Closes a servo motor's rear, carries its floating bearing and houses its encoder. Datum: joint face, z rearward, connectors toward +x. 5,000 a year, 110 °C, dustproof.

- Motor housing: 98.4 mm square, bore 88.4; M4 at (±43.5, ±28.5) and (±28.5, ±43.5); 3 mm pin at (45, 19.5).
- Bearing 40 x 12, z -12.7 to -0.7, 190 N radial, must not creep; behind it a 2 mm high spring.
- Stator lid, bore 52, below z -8, round its sockets -1.7. Its sockets, 6 x 11.4 and 6 x 8.4, rise to z 5.6 at radius 33, -22.5° and 22.5°.
- Encoder, 50 mm: strap at z 7, M3 at (0, ±31). Earth: M4 at (13, -30.5).
- Connectors on plane x 49.2, at y ±13, z 14.7: 12 mm hole, four M2.5 on a 15.4 square.
- Cover: underside z 28.5 on 1.2 mm gasket; 92 mm cross, arms 42.6, corners cut 43.4 from the axis; M3 at radius 37.5 on the diagonals.

Posts, windows, ribs and a recessed rim in one piece would mean long milling from solid, so at 5,000 a year this is an A380 die-casting, parted at the joint face.

What must run true is turned in one clamping: an 88.36 mm spigot, 6 mm long with an O-ring groove, and the 40.02 mm bearing seat. The seat lets the bearing slide, and a groove at its middle takes an O-ring against creep. The seat's boss is 47 mm outside, so it fits inside the stator lid's bore.

The walls step in at the corners and leave a 4.5 mm lip for the eight M4 screws. The sockets pass through windows whose draft leads them in: the play all round is 1 mm at the bottom and narrows to 0.56 mm at the top.

On the connector side the wall is 7.5 mm thick, so that the M2.5 holes stay blind. Four 1.2 mm stops round the cover's threads set the gasket's squeeze. Two notches in the rim take a blade to lift the cover.

CAD program (CadQuery, mm):

```python
"""Rear housing."""

import cadquery as cq
from math import cos, dist, radians, sin, sqrt, tan

SQUARE = 98.4
END_L = 40
FLANGE_T = 10.16
THREAD_PITCH = {2.5: 0.45, 3: 0.5, 4: 0.7, 5: 0.8, 6: 1}
HOUSING_L = 155.5
RIB_IN, RIB_OUT = 24.5, 32.7  # edges of the motor housing's outer ribs, from the middle
CHANNEL_R, RIB_R = 5.5, 1.2
REGISTER_D = 88.4
TIE_X, TIE_Y = 28.5, 43.5  # screws through the lip into the motor housing
TIE_HOLE = 4.5
DOWEL_D, DOWEL_L, DOWEL_IN, DOWEL_X, DOWEL_Y = 3, 6, 3.5, 45, 19.5
LEAD_IN = 0.5
SPIGOT_PLAY, SPIGOT_BORE, SPIGOT_L = 0.04, 80.6, 6
SEAL_ROOT = 86
SEAL_W = 2
SEAL_AT = 2
STOCK, OUTER_DRAFT, CORE_DRAFT, CAST_R, CAST_RIB_T = 0.5, 1.5, 2.5, 1.5, 3
RIB_SUNK = 1.5
REAR_H, LIP_T, REAR_DRAFT = 30.5, 4.5, 3
CORNER_FLAT, PILLAR_R, RIM_R, LIP_R = 46.6, 4, 0.8, 0.6  # axis to a cut-off corner; edges of the sides, the rim and the lip
FLUTE_AT, FLUTE_R, FLUTE_DEPTH = 17, 3, 1.1
PAD_W, PAD_TOP = 48, 25
RIM_INSET, ROOM_INSET, ROOM_DRAFT, PAD_WALL = 2.9, 5, 1.5, 7.5  # cover recess and encoder room, inside the outline at the joint
REAR_BEARING, REAR_BEARING_AT, FLOAT_PLAY = (17, 40, 12), 153, 0.02  # 6203
CREEP_RING = (39.5, 1.5)  # O-ring in the seat, which keeps the floating ring from creeping: bore, cord
BOSS_D, BOSS_L, FLOOR_HOLE, REAR_RIBS = 47, 13, 30, 3
LOBE_CORE_D, LOBE_CORE_L, LOBE_CORE_AT = 4.8, 19, 36.4
WAVE_H = 2
POST_H, EARTH_POST_H, POST_D = 2.5, 4, 9  # posts for the tether and the earth lug
EARTH_AT = (13, -30.5)
WINDOW_PLAY = 1  # round the stator's sockets, at the windows' lower end
PRY_W, PRY_SIDES = 8, (90, 180)  # notches in the rim, for a blade under the cover
COVER_T = 2
GASKET_FITTED = 1.2
STOP_D = 5.2
COVER_SCREW_R = 37.5
COVER_BOSS_R = 4.5
COVER_TAP_L = 7
PLUG_Y = 13
PLUG_AT = 14.7
BASE_PITCH = 15.4
BASE_SCREW = 2.5
BASE_TAP_L = 4.6
PAD_WAY = 12
POWER_PLUG = (4.2, 9.6)
SENSOR_PLUG = (4.2, 6.6)
PLUG_R = 0.8
TOWER_R = 33
TOWER_ANGLE = 22.5
SOCKET_WALL = 0.9
TETHER_EAR = 31
HALF = SQUARE / 2
FACE_Z = END_L
HOUSING_Z = FACE_Z + FLANGE_T
REAR_Z = HOUSING_Z + HOUSING_L
REAR_BEARING_Z = FACE_Z + REAR_BEARING_AT
WAVE_Z = REAR_BEARING_Z + REAR_BEARING[2]
LEDGE = REAR_H - COVER_T - GASKET_FITTED
SPRING_SEAT = WAVE_Z + WAVE_H - REAR_Z
SPIGOT_D = REGISTER_D - SPIGOT_PLAY
CREEP_ROOT = CREEP_RING[0] + 2 * CREEP_RING[1]
CREEP_AT = REAR_BEARING_Z + REAR_BEARING[2] / 2 - REAR_Z


def polar(r, angle):
    return r * cos(radians(angle)), r * sin(radians(angle))


def turned(corner, angle):
    """A corner (x, y, ...) turned about the axis."""
    (x, y, *rest), (c, s) = corner, polar(1, angle)
    return (x * c - y * s, x * s + y * c, *rest)


def mirrored(corners):
    """The same run of corners on the other side of the x axis, backward."""
    return [(x, -y, *rest) for x, y, *rest in corners[::-1]]


def lean(height, angle=CORE_DRAFT):
    return height * tan(radians(angle))


QUARTERS = (0, 90, 180, 270)
DIAGONALS = (45, 135, 225, 315)
GROOVED = (90, 180, 270)  # the connector side is flat
TIES = [turned((TIE_Y, side * TIE_X), a) for a in QUARTERS for side in (-1, 1)]
REAR_DOWEL = (DOWEL_X, DOWEL_Y)
COVER_SCREWS = [polar(COVER_SCREW_R, a) for a in DIAGONALS]
TETHER_EARS = [(0, TETHER_EAR), (0, -TETHER_EAR)]
PLUG_YS = (-PLUG_Y, PLUG_Y)  # power, feedback
TOWERS = [(POWER_PLUG, -TOWER_ANGLE), (SENSOR_PLUG, TOWER_ANGLE)]
BASE_HOLES = [(u * BASE_PITCH / 2, v * BASE_PITCH / 2) for u in (-1, 1) for v in (-1, 1)]


def outline(corners):
    """A face through corners (x, y), rounded where a third number gives a radius."""
    area = sum(a[0] * b[1] - a[1] * b[0] for a, b in zip(corners, [*corners[1:], corners[0]]))
    points = [cq.Vector(c[0], c[1], 0) for c in (corners if area > 0 else corners[::-1])]
    face = cq.Face.makeFromWires(cq.Wire.makePolygon(points, close=True))
    for r in sorted({c[2] for c in corners if len(c) > 2}):
        face = face.fillet2D(r, [v for v in face.Vertices() if any(c[2:] == (r,) and dist(c[:2], (v.X, v.Y)) < 1e-6 for c in corners)])
    return face


def revolved(corners):
    """A half section (radius, z), revolved about z."""
    profile = outline(corners).rotate(cq.Vector(0, 0, 0), cq.Vector(1, 0, 0), 90)
    return cq.Workplane(obj=cq.Solid.revolve(profile, 360, cq.Vector(0, 0, 0), cq.Vector(0, 0, 1)))


def level(z, corners):
    return outline(corners).moved(cq.Location(cq.Vector(0, 0, z)))


def tapered(face, height, angle):
    """A block that narrows from a level face, upward or, if height is negative, downward."""
    if height > 0:
        solid = cq.Solid.extrudeLinear(face, cq.Vector(0, 0, height), angle)
    else:
        mouth = face.outerWire()
        floor = mouth.offset2D(-lean(-height, angle), "intersection")[0].moved(cq.Location(cq.Vector(0, 0, height)))
        solid = cq.Solid.makeLoft([mouth, floor])
    return cq.Workplane(obj=solid).clean()


def placed(solid, places, plane=cq.Plane.XY()):
    """Copies of a solid, one at each place on the plane."""
    return cq.Workplane(plane).pushPoints(places).eachpoint(lambda place: solid.moved(place), True)


def drilled(d, depth):
    """A blind hole that ends in the drill's point; it hangs from z = 0."""
    return revolved([(0, 0), (d / 2, 0), (d / 2, -depth), (0, -depth - lean(d / 2, 20))])


def core_depth(d, depth):
    return depth + 3 * THREAD_PITCH[d]


def tapped(d, depth):
    """A blind thread and the core hole under it; it hangs from z = 0."""
    core, floor = (d - THREAD_PITCH[d]) / 2, core_depth(d, depth)
    return revolved([(0, 0), (d / 2, 0), (d / 2, -depth), (core, -depth), (core, -floor), (0, -floor - lean(core, 20))])


def body_corners():
    """The square body with its corner channels."""
    corners = []
    for a in QUARTERS:
        half = [(HALF, RIB_OUT, RIB_R)]
        corners += [turned(c, a) for c in [*mirrored(half), *half, (RIB_OUT, RIB_OUT, CHANNEL_R)]]
    return corners


def rear_corners(inset, r, boss=0, pad_wall=None):
    """The rear housing's outline, drawn in by inset: four sides between cut-off corners. boss: radius of the lobes round the cover's screws."""
    side, flat, arm, corners = HALF - inset, CORNER_FLAT - inset, RIB_IN - inset, []
    tip = COVER_SCREW_R - boss
    lobe = [turned(c, 45) for c in [(flat, -boss, 1), (tip, -boss, boss - 0.1), (tip, boss, boss - 0.1), (flat, boss, 1)]] if boss else []
    for a in QUARTERS:
        half = [(side, arm, r), (flat * sqrt(2) - arm, arm, CAST_R)]
        if pad_wall and a == 0:  # thick enough for the connectors' screws to stay blind
            half = [(HALF - pad_wall, flat * sqrt(2) - HALF + pad_wall, r)]
        corners += [turned(c, a) for c in [*mirrored(half), *half, *lobe]]
    return corners


def pocket(face, depth, draft=CORE_DRAFT, r=1):
    """What a core leaves free: it narrows from its mouth, the face, to a rounded floor; depth is along z."""
    return tapered(face, depth, draft).edges(">Z" if depth > 0 else "<Z").fillet(r)


def between_ribs(inner, outer, ribs):
    """The faces between two radii and their ribs, of which the first lies along +x."""
    sectors = (
        cq.Sketch()
        .circle(outer)
        .circle(inner, mode="s")
        .parray(outer / 2, 0, 360, ribs)
        .rect(1.2 * outer, CAST_RIB_T, mode="s")
        .reset()
        .vertices()
        .fillet(2)
        .reset()
    )
    return list(sectors)


def spigot_profile(face, way):
    """From the joint face along a spigot to its end: the O-ring's groove and a lead-in."""
    r, root = SPIGOT_D / 2, SEAL_ROOT / 2
    steps = [(r, 0), (r, SEAL_AT), (root, SEAL_AT), (root, SEAL_AT + SEAL_W), (r, SEAL_AT + SEAL_W), (r, SPIGOT_L - LEAD_IN), (r - LEAD_IN, SPIGOT_L)]
    return [(radius, face + way * along) for radius, along in steps]


def blended(corners, height, r):
    """A drafted block on the rear housing's joint face, with its top edge rounded."""
    return tapered(level(-STOCK, corners), height + STOCK, REAR_DRAFT).edges(">Z").fillet(r)


def post(height):
    foot = POST_D / 2 + lean(height, 10)
    return revolved([(0, -1), (foot + 1, -1), (foot + 1, 0), (foot, 0, 0.8), (POST_D / 2, height), (0, height)])


def floor_windows():
    """For the stator's sockets; their draft leads the sockets in from below."""
    wall, windows = SOCKET_WALL + WINDOW_PLAY, []
    for plug, angle in TOWERS:
        x, y = plug[0] / 2 + wall, plug[1] / 2 + wall
        half = [(TOWER_R + x, y, PLUG_R + wall), (TOWER_R - x, y, PLUG_R + wall)]
        corners = [turned(c, angle) for c in [*half, *mirrored(half)]]
        windows.append(tapered(level(-STOCK, corners), LIP_T + STOCK, 5))
    return windows


def rear_casting():
    """The rear housing as it leaves the die, which parts at its joint face. Origin: the joint face."""
    pad = [(HALF - 3, PAD_W / 2), (HALF + 2 * STOCK, PAD_W / 2, CAST_R)]
    seat, boss, spigot, inside = REAR_BEARING[1] / 2 - STOCK, BOSS_D / 2, SPIGOT_D / 2 + STOCK, SPIGOT_BORE / 2
    end, nose, stop = -SPIGOT_L - STOCK, -BOSS_L - STOCK, SPRING_SEAT - STOCK
    room = pocket(level(LEDGE, rear_corners(ROOM_INSET, 2, COVER_BOSS_R, PAD_WALL)), LIP_T - LEDGE, ROOM_DRAFT)
    recess = pocket(level(REAR_H, rear_corners(RIM_INSET, 2)), LEDGE - REAR_H, 3, 0.3)
    cores = [pocket(face.moved(cq.Location(cq.Vector(0, 0, end))), SPIGOT_L, 4) for face in between_ribs(boss + 1.5, inside, REAR_RIBS)]

    casting = blended(body_corners(), LIP_T, LIP_R).union(blended(rear_corners(0, PILLAR_R), REAR_H, RIM_R))
    casting = casting.union(tapered(level(-STOCK, [*mirrored(pad), *pad]), PAD_TOP + STOCK, OUTER_DRAFT))
    flute = cq.Solid.makeCone(FLUTE_R, FLUTE_R + lean(REAR_H, 0.75), REAR_H)
    casting = casting.cut(placed(flute, [turned((HALF + FLUTE_R - FLUTE_DEPTH, side * FLUTE_AT, -STOCK), a) for a in GROOVED for side in (-1, 1)]))

    # Cover recess with its notches, encoder room and posts
    casting = casting.cut(recess).cut(room)
    notch = [(HALF, PRY_W / 2), (HALF - 2 * RIM_INSET, PRY_W / 2)]
    for a in PRY_SIDES:
        corners = [turned(c, a) for c in [*notch, *mirrored(notch)]]
        casting = casting.cut(tapered(level(REAR_H, corners), LEDGE - REAR_H, 10))
    casting = casting.union(placed(post(POST_H).val(), [(x, y, LIP_T) for x, y in TETHER_EARS]))
    casting = casting.union(post(EARTH_POST_H).translate((*EARTH_AT, LIP_T)))
    stud = cq.Solid.makeCone(STOP_D / 2 + lean(GASKET_FITTED, 5), STOP_D / 2, GASKET_FITTED)
    casting = casting.union(placed(stud, [(x, y, LEDGE) for x, y in COVER_SCREWS]))

    # Spigot and bearing boss, cored out between ribs
    casting = casting.union(revolved([
        (0, 0), (0, nose), (boss, nose), (boss + lean(BOSS_L), end + RIB_SUNK, 0.8), (inside - 1.1, end + RIB_SUNK), (inside - 0.3, end), (spigot, end),
        (spigot + lean(SPIGOT_L), -STOCK, 1), (spigot + 2, -STOCK), (spigot + 2, 0),
    ]))
    for core in [*cores, *floor_windows()]:
        casting = casting.cut(core)
    # the lobes are cored from below, short of their threads
    lobe_core = cq.Solid.makeCone(LOBE_CORE_D / 2, LOBE_CORE_D / 2 - lean(LOBE_CORE_L, 1.5), LOBE_CORE_L)
    casting = casting.cut(placed(lobe_core, [(*polar(LOBE_CORE_AT, a), -2 * STOCK) for a in DIAGONALS]))
    return casting.cut(revolved([
        (0, nose), (seat, nose), (seat - lean(stop - nose), stop, 0.8), (FLOOR_HOLE / 2, stop),
        (FLOOR_HOLE / 2 + lean(LIP_T - stop, 5), LIP_T), (0, LIP_T),
    ]))


seat, far, clear = (REAR_BEARING[1] + FLOAT_PLAY) / 2, SQUARE, SPIGOT_BORE / 2 - 1
rear = rear_casting()

# Joint face, spigot and the floating bearing's seat
rear = rear.cut(revolved([
    (far, 0), *spigot_profile(0, -1), (clear, -SPIGOT_L), (clear, -BOSS_L), (seat + LEAD_IN, -BOSS_L), (seat, 2 * LEAD_IN - BOSS_L),
    (seat, SPRING_SEAT), (0, SPRING_SEAT), (0, -far), (far, -far),
]))
rear = rear.cut(cq.Workplane(origin=(0, 0, CREEP_AT)).circle(CREEP_ROOT / 2).extrude(SEAL_W / 2, both=True))
rear = rear.cut(cq.Workplane(origin=(HALF, 0, 0)).box(far, far, far, centered=(False, True, True)))
for places, d in ((TIES, TIE_HOLE), (TETHER_EARS, 3), ([EARTH_AT], 4)):
    rear = rear.cut(cq.Workplane().pushPoints(places).circle(d / 2).extrude(LIP_T + EARTH_POST_H, both=True))

dowel, cover_thread, base_thread = drilled(DOWEL_D + 0.1, DOWEL_L - DOWEL_IN), tapped(3, COVER_TAP_L), tapped(BASE_SCREW, BASE_TAP_L)
rear = rear.cut(dowel.rotate((0, 0, 0), (1, 0, 0), 180).translate((*REAR_DOWEL, 0)))
rear = rear.cut(placed(cover_thread.val(), [(x, y, LEDGE + GASKET_FITTED) for x, y in COVER_SCREWS]))

pad_face = cq.Plane(origin=(HALF, 0, 0), xDir=(0, 1, 0), normal=(1, 0, 0))
rear = rear.cut(cq.Workplane(pad_face).pushPoints([(y, PLUG_AT) for y in PLUG_YS]).circle(PAD_WAY / 2).extrude(-(PAD_WALL + 3)))
rear = rear.cut(placed(base_thread.val(), [(y + u, PLUG_AT + v) for y in PLUG_YS for u, v in BASE_HOLES], pad_face))

result = rear
```
